Please design the cross-piece at the top of a camera fork, 300 a year. Heights are from the tilt axis.

Two 3 mm aluminium arms, 48 mm wide, lie against its ends with their inner faces 56 mm apart. They carry the tilt bearings, so their position must return exactly after dismantling. A cover outside each arm is held by two M3 screws at ±13 mm from the middle, at height 65, and must come off without disturbing the arm.

On top, at height 69, sits a hub with a 28.4 mm face and an 11.9 mm spigot 1.5 mm long. Four M2.5 screws on a 19 mm circle pass up through it into the pan motor. Wires come down the hub's bore and go out to both arms.

A ball of 59.5 mm radius turns underneath. The worst load is 245 N sideways at the tilt axis.

Threads, dowels and a cable way in three directions call for a solid piece: aluminium 6061-T6, milled from plate to 56 × 50 × 8 mm. Its underside is at height 61, which leaves 1.5 mm over the ball. The four motor screws are therefore counterbored 2.5 mm, so their heads are flush.

Each end has two holes for 2.5 mm dowels at ±7.5 mm, reamed to 2.48 mm through arm and bridge together, which is 0.02 mm tight here. The arm's holes are then opened to 2.52 mm, so that it slides off and on. The dowels bring the arm back, but not exactly: 0.02 mm of play on dowels 15 mm apart lets it lean 0.02 / 15 × 65 = 0.09 mm either way at the tilt axis. The arm's holes must therefore be opened to 2.51 mm only. Dowels to m6, 2.502 to 2.508 mm, then have at most 0.008 mm of play, which is 0.035 mm at the axis. The arm has its own M2.5 screws at ±20.5 mm, so the cover's M3 screws can come out alone.

A channel 6 mm wide and 5.5 mm deep leads the wires from the 12 mm centre hole to both ends. The middle is waisted to 30 mm to save mass. Just outside the hub, which backs the middle, 245 N × 65 mm = 16 N·m on about 270 mm³ is 59 MPa.

The model, in build123d:

```python
"""Fork bridge."""

import math
from build123d import *

FORK_HALF = 28
FORK_T = 3
BRIDGE_Z, BRIDGE_T, BRIDGE_W, BRIDGE_WAIST = 61, 8, 50, (32, 30)
FORK_PIN, BRIDGE_BOLT, FORK_BOLT = 7.5, 13, 20.5  # from the middle of an arm's top: its dowels, the cover's screws, its own screws
FORK_DOWEL, DOWEL_FIT, FORK_THREAD = (2.5, 8), 0.02, 6  # a dowel is that much tight in the bridge and loose in the arm, whose holes are opened after both are reamed together
BRIDGE_CHANNEL = (6, 5.5)
BRIDGE_COUNTERBORE = 2.5
BRIDGE_THREAD = 7
GIMBAL_PCD = 19
HIGH = (Align.CENTER, Align.CENTER, Align.MAX)
COARSE = {2: 0.4, 2.5: 0.45, 3: 0.5, 4: 0.7, 8: 1.25}
CHEEK = {side: Plane((0, 0, 0), (0, side, 0), (side, 0, 0)).location for side in (1, -1)}  # z out along the tilt axis, y up


def ring(diameter, count, start=0):
    return [Rot(0, 0, start + 360 * k / count) * Pos(diameter / 2, 0, 0) for k in range(count)]


def tap_hole(d, depth):
    """A blind thread from z = 0 down, with its core hole and the drill's point."""
    core = (d - COARSE[d]) / 2
    deep = depth + 3 * COARSE[d]
    with BuildPart() as hole:
        with BuildSketch(Plane.XZ):
            Polygon((0, 0), (0, -deep - 0.6 * core), (core, -deep), (core, -depth), (d / 2, -depth), (d / 2, 0), align=None)
        revolve()
    return hole.part


def turned(*profile, edge=0.3):
    """A turned body from its half section (r, z); square outside corners are chamfered."""
    with BuildPart() as body:
        with BuildSketch(Plane.XZ) as section:
            Polygon(*profile, align=None)
            turn = math.copysign(1, sum(a[0] * b[1] - b[0] * a[1] for a, b in zip(profile, profile[1:] + profile[:1])))
            for k, corner in enumerate(profile):
                before, after = Vector(corner) - Vector(profile[k - 1]), Vector(profile[(k + 1) % len(profile)]) - Vector(corner)
                if edge and corner[0] and before.normalized().cross(after.normalized()).Z * turn > 0.99:
                    chamfer(section.vertices().sort_by_distance(corner)[0], edge)
        revolve()
    return body.part


ROTOR_BOLTS = ring(GIMBAL_PCD, 4, 45)
BRIDGE_TOP = BRIDGE_Z + BRIDGE_T


def arm_top(reach, z=0):
    """Two places on the line where a fork arm lies against the bridge."""
    return [Pos(k * reach, BRIDGE_Z + BRIDGE_T / 2, z) for k in (1, -1)]


FORK_PINS, BRIDGE_BOLTS, FORK_BOLTS = ([CHEEK[side] * place for side in (1, -1) for place in arm_top(reach, FORK_HALF)] for reach in (FORK_PIN, BRIDGE_BOLT, FORK_BOLT))
DOWEL_DEPTH = FORK_DOWEL[1] - FORK_T + 1.5

with BuildPart() as bridge:
    with BuildSketch(Plane.XY.offset(BRIDGE_Z)):
        RectangleRounded(2 * FORK_HALF, BRIDGE_W, 1)
        with GridLocations(0, BRIDGE_W, 1, 2):
            RectangleRounded(BRIDGE_WAIST[0], BRIDGE_W - BRIDGE_WAIST[1], 5, mode=Mode.SUBTRACT)
    extrude(amount=BRIDGE_T)
    with Locations((0, 0, BRIDGE_TOP)):
        Hole(6, BRIDGE_T)
        Box(2 * FORK_HALF, *BRIDGE_CHANNEL, align=HIGH, mode=Mode.SUBTRACT)  # cable way to both arms
    with Locations(*[Pos(0, 0, BRIDGE_Z) * place * Rot(180, 0, 0) for place in ROTOR_BOLTS]):
        CounterBoreHole(1.35, 2.5, BRIDGE_COUNTERBORE, BRIDGE_T)
    with Locations(*BRIDGE_BOLTS):
        add(tap_hole(3, BRIDGE_THREAD), mode=Mode.SUBTRACT)
    with Locations(*FORK_BOLTS):
        add(tap_hole(2.5, FORK_THREAD), mode=Mode.SUBTRACT)
    with Locations(*FORK_PINS):
        r = (FORK_DOWEL[0] - DOWEL_FIT) / 2
        add(turned((0, 0), (0, -DOWEL_DEPTH - 0.6 * r), (r, -DOWEL_DEPTH), (r, 0), edge=0), mode=Mode.SUBTRACT)

result = bridge.part
```
